A gauge gets clamped to the narrow end of a welded vacuum tee, and this is the flange for it. On one side it is TIG welded to a stainless cone that ends 27 mm outside and 24 mm inside. On the other it takes a standard KF25 centring ring and clamp (ISO 2861: rim 40 mm, recess 26.2 mm, 15° back). The clamp reaches about 6 mm behind the flange's face and is 32 mm across inside. The weld has to be made all round before the clamp ever goes on, and must be tight to 1e-8 mbar. Nothing else is near it. We need 500 a year.

It has to weld to stainless and stay clean in vacuum, so I turn it from 304L.

The weld end copies the cone, 27 mm outside and 24 inside: like walls of 1.5 mm melt together evenly, and the bore runs through without a step.

The face follows the standard. The rim is 40 mm across and 3 mm thick at its edge, and the recess is 26.2 mm across and 2.5 deep, which leaves a 1.1 mm ledge for the centring ring. The 15° back ends at the neck, 8.3 mm from the weld end.

Length is the one free size. At 13 mm overall, the clamp takes the first 6 and leaves about 7 for the seam, so the clamp never sits on the weld bead. The neck is 2.5 mm clear of the clamp's inside all round.

The model, in CadQuery:

```python
"""KF25 flange."""

from math import radians, tan
import cadquery as cq

KF = {16: (30, 17.2), 25: (40, 26.2), 50: (75, 52.2)}  # ISO 2861: rim, recess
KF_RIM = 3
KF_RECESS = 2.5
KF_TAPER = tan(radians(15))
TUBE_WALL = 1.5
CONE_END = 27
NARROW_L = 13


def turned(*points):
    """Revolves a half section given as (diameter, z)."""
    half = cq.Workplane("XZ").polyline([(d / 2, z) for d, z in points]).close()
    return half.revolve(360, (0, 0), (0, 1))


def kf_flange(size, tube, inside, length):
    """KF flange on a tube that starts at z = 0; its face looks up."""
    rim, recess = KF[size]
    back = length - KF_RIM
    return turned((inside, 0), (tube, 0), (tube, back - (rim - tube) / 2 * KF_TAPER), (rim, back), (rim, length),
                  (recess, length), (recess, length - KF_RECESS), (inside, length - KF_RECESS))


size = 25
tube = CONE_END
length = NARROW_L

result = kf_flange(size, tube, tube - 2 * TUBE_WALL, length)
```
